Once a motor's stator is wound, its wires can spring out of the slots toward the rotor. This piece shuts one slot.

Radii are from the motor's axis. The bore is at 40 and nothing may stand inside it. The slot mouth is 2.2 mm wide from 40 to 41. Behind it the slot, already lined with 0.25 mm film, is 3.2 mm wide at 41 and 3.95 mm at 45.5, with flat sides. Wires fill the slot, so take as little of it as you can and stay inside radius 46.5. The film is open toward the mouth, and your piece has to close that gap with an overlap.

The core is 100 mm long and its lining stands out 3 mm at each end. The piece slides in from one end, reaches 130 °C and is varnished in place. Yearly need: 1,080,000.

A flat strip would close the mouth but leave no overlap with the film, so I use a U with its round back toward the bore. It is a PET profile with a 0.5 mm wall, simply cut to length.

The back bears on the two tooth tips and dips slightly into the mouth, to radius 40.6, still 0.6 mm clear of the bore. The legs spread with the slot's sides and end at radius 45.5. They lap a little over 3 mm inside the film, so a wire has no straight way to the steel. Wires can also lie inside the U, so it costs only its own thin wall.

The length is 106 mm, the same as the lining, so the insulation is closed all the way out of the core.

The part in OpenSCAD (millimetres):

```openscad
// Slot wedge. A polyester U that bears on the tooth tips and laps 3 mm inside each leg of the liner.

$fn = 96;

CORE_L = 100;
SLOTS = 36;
TOOTH = 3.5;
SLOT_LEAN = 180 / SLOTS;
FILM = 0.25;
LINER_OUT = 3;
WEDGE_T = 0.5;
WEDGE_CENTRE = 42.3;
WEDGE_END = 45.5;
eps = 0.01;

// The room on +x between two parallel teeth, smaller by inset: flat at start, round about centre.
module slot(inset, start, centre) {
    r = centre * sin(SLOT_LEAN) - TOOTH / 2 - inset;
    x = centre - r * sin(SLOT_LEAN);
    y = r * cos(SLOT_LEAN);
    neck = y - (x - start) * tan(SLOT_LEAN);
    steps = $fn / 2;
    polygon(concat(
        [[start, -neck], [start, neck]],
        [for (i = [0 : steps])
            let (a = 90 + SLOT_LEAN + i * (180 - 2 * SLOT_LEAN) / steps)
            [centre + r * cos(a), r * sin(a)]]
    ));
}

module wedge() {
    translate([0, 0, -LINER_OUT])
        linear_extrude(height = CORE_L + 2 * LINER_OUT)
            difference() {
                slot(FILM, WEDGE_END, WEDGE_CENTRE);
                slot(FILM + WEDGE_T, WEDGE_END + eps, WEDGE_CENTRE);
            }
}

wedge();
```
